Two end stops per air cylinder, 4,000 a year, and they should cost next to nothing.

Each sits round a 15.92 mm rod on the moving piston stack and lands on the flat inner face of a bronze bushing. That face is 16.6 mm inside and about 32 mm outside. The smaller of the two faces it is glued to is 27.4 mm across.

At the stop it absorbs 0.11 J (0.91 kg at 0.5 m/s), then holds 603 N of thrust for as long as the valve stays on. When the valve reverses, air in the 32 mm bore has to get behind the piston to start it, at 6 bar, against a load of up to 250 N. Every millimetre of thickness lengthens the cylinder. Grease and 0 to 60 °C.

A plain flat ring can be stamped from nitrile sheet on a steel-rule die, which is the cheapest way to make it. Nitrile stands the grease and temperature.

The hole is 16 mm, to fit round the rod. The outside is 25 mm, which leaves a 4.5 mm web, wide enough to cut cleanly. The ring's 290 mm² carries 603 N at 2.1 MPa.

The outside is a compromise. Lying flat, the ring can shut air off from its own area. The 313 mm² outside it still gives 188 N at 6 bar to start the piston, until air creeps underneath. The full 250 N load has to wait for that: the missing 62 N press the ring on at only 0.2 MPa, too little to keep out air at 0.6 MPa. A wider ring would be stressed less but start more weakly.

Thickness is 1.5 mm, to save length. Whether that absorbs 0.11 J for long enough must be tested.

The model, in CadQuery:

```python
"""Bumper."""

import cadquery as cq

ROD_D = 16
BUMPER_D, BUMPER_T = 25, 1.5

inside = ROD_D
outside = BUMPER_D
height = BUMPER_T

ring = cq.Workplane("XY").circle(outside / 2).circle(inside / 2).extrude(height)

result = ring
```
